This plate closes the front of a nutrunner's offset gear. Datum: output axis and rear face. It is 22.5 thick, 300 a year.

**Rear:** it holds two drawn needle cups, one 32 × 18 on the output axis and one 26 × 16 at height 32.5. Each takes 5.3 kN, in opposite directions. The case behind has 5 mm dowels standing out 6 at x ±20, height 14.

**Front:** a 25 mm journal passes through on the output axis. A torque module centres on it by a 31.98 ring projecting 2.8, with M8 screws reaching 13 at x ±17.9, height 22.1, and 5.2 dowel holes 6.5 deep at x ±20, height 9.5. Two M6 screws pass rearward at x ±19, height 50.5, heads flush.

An 18 mm cable duct lies on top at height 57.5, held by M2 screws at x ±6, 12.5 ahead of the datum.

Room: 50 wide, flanks closing at 60° on a 35 mm round below.

Gear alignment decides how this is made. Both cup seats and the two case dowel holes are cut in one holding from the rear, with seats held to 0.03 and dowel holes to 0.02 in position. The seats are bored to N6, since nothing else grips a drawn cup.

The 32 mm seat leaves 1.5 mm to the lower round, and the mesh pushes towards that wall. Two walls sharing 5.3 kN over 18.3 mm see about 97 MPa, so the plate is milled from 42CrMo4. Between the seats 3.5 mm remain.

The large seat is 18.3 deep and the front recess 3, which leaves a 1.2 lip with a 27 hole for the journal. The small seat is blind, with 6.2 of metal ahead of it. Both cups lie 0.3 below the rear face.

The M6 heads sink 6.2 into the front. An 18.4 groove between two lobes takes the duct. The module's dowels are pressed in here, and its M8 threads are 15 deep.

The part in build123d (millimetres):

```python
"""Offset plate. The origin is on the output axis in the front face, z runs rearward and y up: the datum, the rear face, is at z = 22.5."""

from math import cos, radians, sin, sqrt, tan
from typing import NamedTuple
from build123d import *

class Turned(NamedTuple):
    """Outside and inside as (diameter, z) with z rising; a third number is a chamfer, or a radius if negative."""
    outside: list
    inside: list = []


class Holes(NamedTuple):
    """Equal holes, entered at points along a way. kind: drill, flat, bore, ream or tap; eased: with a lead-in."""
    points: list
    way: tuple
    d: float
    depth: float
    kind: str = "drill"
    pitch: float = 0
    eased: bool = False

    @property
    def lead(self):
        return self.pitch or PITCH[self.d]

    @property
    def pilot(self):
        """Diameter and depth of the drill that goes first."""
        if self.kind == "tap":
            return round(self.d - self.lead, 1 if self.d > 3 else 2), self.depth + 1.6 * self.lead
        if self.kind == "ream":
            return round(self.d - 0.2, 1), self.depth + 0.6
        return self.d, self.depth


def polar(r, angle):
    return r * cos(radians(angle)), r * sin(radians(angle))


def point(d):
    """The length of a drill's point."""
    return d / 2 / tan(radians(DRILL_POINT / 2))


def pair(x, y, z):
    return [(-x, y, z), (x, y, z)]


REAR = (0, 0, 1)
FRONT = (0, 0, -1)
DOWN = (0, -1, 0)
PITCH = {2: 0.4, 2.5: 0.45, 3: 0.5, 4: 0.7, 6: 1, 8: 1.25}
DRILL_POINT = 140
PRESS = 0.02
SLIP = 0.02
K5 = 0.01  # a ball bearing's shaft, and its housing's bore, stand so much over their size
FLANGE_T = 17
ADAPTER_L = 45
TRANSDUCER_L = 57
PLATE_L = 22.5
S_ADAPTERS = (FLANGE_T, FLANGE_T + ADAPTER_L + TRANSDUCER_L)
S_TRANSDUCERS = tuple(s + ADAPTER_L for s in S_ADAPTERS)
S_PLATE = S_TRANSDUCERS[1] + TRANSDUCER_L
OFFSET = 32.5  # the motor axis above the output
WIDTH = 50
KEEL_R = 17.5
FLANK_ANGLE = 30
KEEL_CROWN = 36
CASE_CROWN = 32.5
HALF = WIDTH / 2
DECK = OFFSET + HALF  # the top of the motor, which the channel lies on
GROOVE_W = 18.4
B6804 = (20, 32, 7)
HK2518 = (25, 32, 18)
HK2016 = (20, 26, 16)
BOLT_R, BOLT_ANGLE = 28.5, 39
BOLT_Y, BOLT_X = polar(BOLT_R, BOLT_ANGLE)
DOWEL_AT = (20, 9.5)
DOWEL_D = 5
DOWEL_L = 12
MODULE_BORE, PILOT_DEPTH = B6804[1], 3


def dowel_seats(z, way):
    return Holes(pair(*DOWEL_AT, z), way, DOWEL_D - PRESS, DOWEL_L / 2 + 0.2, "ream")


CUP_SUNK = 0.3
TIE_X, TIE_Y, TIE_SEAT = 19, 18, 6.2
CASE_DOWEL = (20, 14)
DUCT_SCREW_X, S_DUCT_SCREWS = 6, 231
PLATE_FRONT = [Holes([(0, 0, 0)], REAR, MODULE_BORE + K5, PILOT_DEPTH, "bore"), Holes(pair(BOLT_X, BOLT_Y, 0), REAR, 8, 15, "tap"), dowel_seats(0, REAR),
               Holes(pair(TIE_X, OFFSET + TIE_Y, 0), REAR, 10.5, TIE_SEAT, "flat"), Holes(pair(TIE_X, OFFSET + TIE_Y, 0), REAR, 6.6, PLATE_L + 0.5)]
PLATE_REAR = [Holes([(0, 0, PLATE_L)], FRONT, 27, PLATE_L, "flat"), Holes([(0, 0, PLATE_L)], FRONT, HK2518[1] - PRESS, HK2518[2] + CUP_SUNK, "bore"),
              Holes([(0, OFFSET, PLATE_L)], FRONT, HK2016[1] - PRESS, HK2016[2] + CUP_SUNK, "bore"), Holes(pair(*CASE_DOWEL, PLATE_L), FRONT, DOWEL_D + SLIP, DOWEL_L / 2 + 0.2, "ream", eased=True)]
PLATE_TOP = Holes(pair(DUCT_SCREW_X, DECK, S_DUCT_SCREWS - S_PLATE), DOWN, 2, 4.5, "tap")


def half_section(shape):
    """Half the section of a turned piece, in the plane XZ."""
    inside = shape.inside or [(0, shape.outside[0][1]), (0, shape.outside[-1][1])]
    corners = [(Vector(d / 2, z), *edge) for d, z, *edge in [*shape.outside, *reversed(inside)]]
    points, rounds = [], []
    for k, (here, *edge) in enumerate(corners):
        if edge and edge[0] > 0:
            points += [here + (corners[j % len(corners)][0] - here).normalized() * edge[0] for j in (k - 1, k + 1)]
        else:
            points.append(here)
            rounds += [(here, -radius) for radius in edge]
    while points[-1].X == 0 and points[-2].X == 0 and points[-3].X == 0:
        del points[-2]
    with BuildSketch(Plane.XZ) as section:
        with BuildLine():
            Polyline(points, close=True)
        make_face()
        for corner, radius in rounds:
            fillet(section.vertices().sort_by_distance(corner)[0], radius)
    return section.sketch


def drill(*sets):
    """Sinks each set of holes; a thread stands at its major diameter, and a bored seat or an eased hole has a lead-in."""
    for holes in sets:
        core, deep = holes.pilot
        wall = [(holes.d, 0), (holes.d, holes.depth)]
        if holes.kind == "bore" or holes.eased:
            wall[:1] = [(holes.d + 0.6, 0), (holes.d, 0.3)]
        if holes.kind in ("tap", "ream"):
            wall += [(core, holes.depth), (core, deep)]
        if holes.kind in ("tap", "ream", "drill"):
            wall.append((0.1, deep + point(core - 0.1)))
        with BuildPart(mode=Mode.PRIVATE) as cutter:
            revolve(half_section(Turned(wall)), Axis.Z)
        with Locations([Plane(mouth, z_dir=holes.way) for mouth in holes.points]):
            add(cutter.part, mode=Mode.SUBTRACT)


def keel(crown=KEEL_CROWN, centre=0):
    """The section of the front modules and the offset gear: its flanks close at 60 degrees, so that six outputs stand on a small circle."""
    x, y = polar(KEEL_R, -FLANK_ANGLE)
    knee, shoulder = y + (HALF - x) / tan(radians(FLANK_ANGLE)), centre + sqrt(crown ** 2 - HALF ** 2)
    with BuildSketch() as section:
        with BuildLine():
            for side in (-1, 1):
                Polyline((side * x, y), (side * HALF, knee), (side * HALF, shoulder))
            ThreePointArc((-x, y), (0, -KEEL_R), (x, y))
            ThreePointArc((-HALF, shoulder), (0, centre + crown), (HALF, shoulder))
        make_face()
        if centre:
            with Locations((0, DECK)):
                Rectangle(GROOVE_W, HALF, align=(Align.CENTER, Align.MIN), mode=Mode.SUBTRACT)
    return section.sketch


with BuildPart() as plate:
    extrude(keel(CASE_CROWN, OFFSET), PLATE_L, dir=REAR)
    drill(*PLATE_FRONT, *PLATE_REAR, PLATE_TOP)

result = plate.part
```
